In the robot arm's larger joints, a hub must take the torque from a strain wave gear's flexible cup and pass it on, running in the output bearing. Torque is 50 N m, with peaks of 70. Four joints an arm, eight hubs a year.

Datum is the rear face of the crossed roller bearing, which is 60 × 76 × 8 mm. The flexible cup comes from behind, inside the bearing. It is 50.4 mm across and flexes as it turns. Its end face lies 15.8 mm ahead and is 32 mm across, with eight M3 screws on a 24 mm circle and a 16 mm pilot.

The output flange slips over the hub with a 60 mm bore and seats 21 mm ahead. It is held by six M4 screws on a 48 mm circle and presses the bearing's inner ring backward through a shim.

Behind the bearing, screw heads begin 2.5 mm back. Leads pass through the middle. The space is greased and sealed.

The cup already fills the inside of the bearing, so the hub is a thin cup over it. A 54 mm bore leaves 1.8 mm all round for the flexing gear, and the 3 mm wall outside it forms the 60 mm bearing seat. I use 7075-T6 for this thin wall. Seat and pilot bore are turned in one chucking, so gear and bearing share one axis.

The same 60 mm diameter runs on to the front and centres the output flange. Behind the bearing a lip 1.5 mm thick stops the inner ring and clears the screw heads by 1 mm.

The floor is 5 mm thick and carries both screw circles. The inner one is critical: 70 N m on a 12 mm radius is 5.8 kN. Eight M3 screws of class 12.9 clamp with about 30 kN, so the face needs friction of 0.19, more than bare metal reliably gives. The floor therefore stands 0.2 mm off the gear, for a diamond-coated shim.

CAD program (build123d, mm):

```python
"""Large output hub. A cup over the flexspline that stands in the output bearing.

z runs ahead, toward the output; the bearing's rear face lies at z = 18.5.
"""

from build123d import *

CLEAR = {2.5: 2.9, 3: 3.4, 4: 4.5, 5: 5.5, 6: 6.6, 8: 9, 10: 11}  # clearance holes
LEAD_IN = 0.5
SPIGOT_PLAY = 0.1
MID_WALL = 6
WAIST_WALL = 2.2
CAP_SPIGOT = 2
CAP_T = 4
RACE_W, RACE_STANDOFF = 8, 5.5  # crossed roller bearing: width, and its height over the circular spline
RING_W = 5
HUB_FLOOR = 5
SENSOR_WEB = 4
SHIM_T = 0.2
SENSOR_SCREWS = 6
SENSOR_SLOT = 4
BOARD_SPACER = 5


class Actuator:
    """One size of actuator. Heights run from the gap between its two links (0) toward the output."""

    def __init__(self, name, **sizes):
        self.name = name
        vars(self).update(sizes)
        self.bore_r = self.shell_r - self.wall
        self.spigot_r = self.bore_r - SPIGOT_PLAY
        self.floor = self.spline_z - self.spline_w  # the circular spline stands here
        self.back = self.floor - MID_WALL
        self.stack = self.back + self.wall_recess - 1 - self.winding  # front face of the stator's stack
        self.coil_end = self.stack - self.stack_l - self.winding
        self.cap_in = self.coil_end - 1 + self.cap_recess
        self.tail = self.cap_in - CAP_SPIGOT
        self.cap_out = self.tail - CAP_T
        self.board = self.cap_out - BOARD_SPACER
        self.race = self.spline_z + RACE_STANDOFF
        self.race_top = self.race + RACE_W
        self.nose = self.race_top + RING_W
        self.boss = self.spline_z + self.cup_l
        self.hub_face = self.boss + SHIM_T + HUB_FLOOR
        self.front = self.hub_face + SENSOR_WEB
        self.fixed_screws = self.stack - self.stack_l / 2
        self.driven_screws = (self.nose + 1 + self.front) / 2
        self.cap_pcd = self.stator_d / 2 + self.bore_r
        self.thread_d = self.race_od + 2
        self.waist_r, self.waist_top = self.spline_d / 2 + WAIST_WALL, self.race - 2.5
        self.seal_id, self.seal_od = self.race_id + 4, self.race_od - 6
        self.slot_r = self.seal_id / 2 + 0.5 + SENSOR_SLOT / 2


LARGE = Actuator("Large", shell_r=46, wall=4, barrel=54, corner=14, screw=4, screw_l=10, rated=50, peak=70, speed=80,
                 stator_d=70, stack_l=20, winding=5, rim=2, gap_d=51, rotor_id=40, wall_recess=1, cap_recess=3, sleeve_deep=25,
                 spline_z=13, spline_d=70, spline_w=7.5, spline_pcd=62, spline_n=12, spline_screw=12, teeth_d=50.8, cup_l=21.3,
                 boss_d=32, boss_bore=16, boss_pcd=24, boss_n=8, race_id=60, race_od=76, hub_bore=54, sensor_pcd=48, drum_holes=10, cap_holes=18, web_groove=12)


def half_section(*corners):
    """The section of a turned piece: (radius, height), or (radius, height, chamfer)."""
    points = []
    for k, (r, z, *edge) in enumerate(corners):
        here = Vector(r, z)
        neighbours = (corners[k - 1], corners[(k + 1) % len(corners)])
        points += [here + (Vector(*other[:2]) - here).normalized() * edge[0] for other in neighbours] if edge else [here]
    with BuildSketch(Plane.XZ) as section:
        with BuildLine():
            Polyline(*points, close=True)
        make_face()
    return section.sketch


a = LARGE

seat = a.race_id / 2 + 0.005
with BuildPart() as hub:
    revolve(half_section((a.hub_bore / 2, a.race - 1.5, 0.3), (seat + 1.8, a.race - 1.5), (seat + 1.8, a.race), (seat, a.race), (seat, a.hub_face, LEAD_IN),
                         (a.boss_bore / 2, a.hub_face, 0.3), (a.boss_bore / 2, a.boss + SHIM_T, 0.3), (a.hub_bore / 2, a.boss + SHIM_T)), Axis.Z)
    with PolarLocations(a.boss_pcd / 2, a.boss_n):
        Hole(CLEAR[3] / 2)
    with PolarLocations(a.sensor_pcd / 2, SENSOR_SCREWS, 30):
        Hole(a.screw / 2)

result = hub.part
```
